The dark grey front of a server cover needs a small, plain mark that stands out from across an aisle and survives wiping and passing hands at 5 to 35 °C. It goes on a flat facet that leans back at 45°, in a free area 60 mm long and 16 mm up the slope, where the moulded wall is 2 mm thick and can be given a shallow recess to suit; 20,000 are needed a year.

A printed mark would wear under wiping, and a moulded one would need its own tool, so I use self-adhesive white polycarbonate film. It contrasts with the dark face and is coloured right through.

The mark is an oval of 19.5 x 9 mm, which leaves a clear margin on the facet all round. An oval has no corners for a fingernail or cloth to lift.

At 0.3 mm thick, the film can lie flush in a recess that still leaves 1.7 mm of the wall behind it. The outline is a single closed curve, so a bent steel rule cuts it in one stroke.

The model, in OpenSCAD:

```openscad
// Badge. A plain self-adhesive oval.

$fn = 96;

FILM = 0.3;
BADGE_L = 19.5;
BADGE_H = 9;

linear_extrude(height = FILM)
    scale([BADGE_L / 2, BADGE_H / 2])
        circle(r = 1);
```
